Half of a quick-release ring that holds a robot hand on its arm; 500 a year. Datum: ring axis, z 0 where the two flanges meet. This half fills y below 0.

Both flanges are 40 mm across with a rim 2.4 thick, then a 20° flank down to 35.4 mm necks. The arm's cup has a 49 mm shoulder at z −5. On the hand's side a 40 mm rim begins at z 6, and a skin 49 mm across begins at z 8.05. The opposite half meets this one at y 0 where x is positive, and stands 0.5 mm off where it is negative. At z 0 it has an M2.5 thread at x 23.3 and sends an M2.5 screw across at x −23.3. A key, 10 wide and 4 high, passes out radially at −128° from x; its inner end, 13.8 wide, must stay captive.

The joint carries 294 N of pull and 13.6 N m of bending. It is opened often, with one hex key.

A wedge pulls two flanges together with little screw force, so the inside is a groove with 20° flanks to match theirs. Its bottom is 40.8 mm across, 0.4 mm clear of the flange rims, so that only the flanks touch. The lips reach in to 36.2 mm and overlap each flange by 1.9 mm.

The outside is 54 mm across, which makes room for the screw beside the groove. Toward the hand it tapers to 49 mm and meets the skin flush. It is turned in 6061 as a full ring, milled down to its joint face, drilled and anodised.

At x 23.3 a 4.8 mm recess takes a cap head and stops 2.5 mm short of the joint. At x −23.3 a stainless wire insert, M2.5 and 5 mm long, takes the other screw. The ring is opened often, and a steel screw would wear a thread cut straight into the aluminium until it strips. The insert's hole is drilled 7.2 mm deep and tapped 3.1 mm across for 5.8 mm, which leaves 1.35 mm of wall to the groove. The insert goes in after anodising, and its tang is broken off and taken out, because the screw reaches 5.5 mm deep. The opposite half's designer is asked for the same hole and insert at x 23.3. A small extra hole blunts the feather edge where the recess breaks out.

The key's window is 11.8 × 4.2 mm: wide enough for its 10 mm stem, too narrow for its inner end.

The model, in FreeCAD:

```python
"""Front clamp half. The flanges meet at z 20 here, which is the brief's z 0."""

import math
import FreeCAD as App
import Part
from FreeCAD import Vector

PALM_ROWS = [
    (28, -24.5, 24.5, -24.5, 24.5, 2, 2, 0, 0), (32, -27.6, 25.2, -24.2, 23, 2.3, 2.35, -1, 0), (36, -33, 28.7, -23.9, 21.5, 2.6, 2.8, -1.7, 0),
    (42, -37.1, 34.9, -23.5, 19.5, 3, 3.2, -2, 0), (50, -38.8, 38.2, -23, 17.5, 3.4, 3.3, -2, 0), (65, -40.2, 40.8, -22, 15.5, 3.5, 3.5, -2, 0),
    (90, -41.3, 41.8, -20.6, 14.5, 3.5, 3.6, -2, 0), (108, -40.8, 42.3, -19.4, 14.5, 3.5, 3.6, -2, 0),
    (119, -40.2, 42.3, -18.4, 14.5, 3.5, 3.6, -2, 1.2), (134, -40.2, 42.3, -18.4, 14.5, 3.5, 3.6, -2, 1.2)]
CUP_HEIGHT = 15
RING_R, RING_CONE, RING_TOP, RING_TURN = 27, 22.7, 28, -40  # the halves meet behind the hand and are drawn up over a gap at the palm
FLANGE_Z = 20
FLANGE_R = 20
WRIST_NECK = 17.7
CLAMP_SCREW_X, CLAMP_SEAT = 23.3, 2.5
INSERT_D = 3.1  # the thread that holds the M2.5 wire insert, 5 long
KEY_ANGLE = -168
KEY_W = 10
KEY_T = 4
Y = Vector(0, 1, 0)
COARSE = {1.6: 0.35, 2: 0.4, 2.5: 0.45, 3: 0.5, 4: 0.7}


def turned(profile, angle=360):
    """Revolves (r, z) corners about Z."""
    points = [Vector(r, 0, z) for r, z in profile]
    face = Part.Face(Part.makePolygon(points + points[:1]))
    return face.revolve(Vector(0, 0, 0), Vector(0, 0, 1), angle)


def bore(at, along, d, depth, tap=0, flat=False, lead=0):
    """A hole from its mouth inward. tap: length of thread; flat: no drill point; lead: a nut's or an insert's pitch."""
    r, core = d / 2, (d - lead) / 2
    thread = [(r, tap), (core, tap)] if tap else []
    profile = [(0, 0), (r, 0), *thread, (core, depth)]
    profile.append((0, depth + (0 if flat else core * math.tan(math.radians(20)))))
    hole = turned(profile)
    hole.Placement = App.Placement(Vector(*at), App.Rotation(Vector(0, 0, 1), along))
    return hole


def cone(r, side):
    """A point on the 20 degree flank by which the ring draws cup (-1) and spigot (1) together."""
    return r, FLANGE_Z + side * (2.4 + (FLANGE_R - r) * math.tan(math.radians(20)))


RING_LIP, RING_GROOVE, RING_BOTTOM = WRIST_NECK + 0.4, FLANGE_R + 0.4, CUP_HEIGHT + 0.15
RING_OUTSIDE = [(RING_R, RING_BOTTOM), (RING_R, RING_CONE), (PALM_ROWS[0][2], RING_TOP)]
RING_INSIDE = [(RING_GROOVE, RING_TOP), (RING_GROOVE, 25.6), (RING_LIP, 25.6), cone(RING_LIP, 1), cone(RING_GROOVE, 1), cone(RING_GROOVE, -1), cone(RING_LIP, -1), (RING_LIP, RING_BOTTOM)]
RING_BORES = [bore((CLAMP_SCREW_X, -19, FLANGE_Z), Y, 4.8, 19 - CLAMP_SEAT, flat=True), bore((CLAMP_SCREW_X, 0, FLANGE_Z), -Y, 2.7, 3),
              bore((-CLAMP_SCREW_X, 0, FLANGE_Z), -Y, INSERT_D, 7.2, tap=5.8, lead=COARSE[2.5]),
              bore((CLAMP_SCREW_X + 1.5, -12, FLANGE_Z), Y, 3, 5.4, flat=True)]  # blunts the recess's feather edge

part = turned(RING_OUTSIDE + RING_INSIDE, -180)
for hole in RING_BORES:
    part = part.cut(hole)

slot = Part.makeBox(RING_R + 1 - RING_LIP, KEY_W + 1.8, KEY_T + 0.2,
                    Vector(RING_LIP, -KEY_W / 2 - 0.9, FLANGE_Z - KEY_T / 2 - 0.1))
slot = slot.makeFillet(1.1, [e for e in slot.Edges if e.BoundBox.XLength > 1])
slot.rotate(Vector(0, 0, 0), Vector(0, 0, 1), KEY_ANGLE - RING_TURN)
part = part.cut(slot)

result = part
Part.show(result)
```
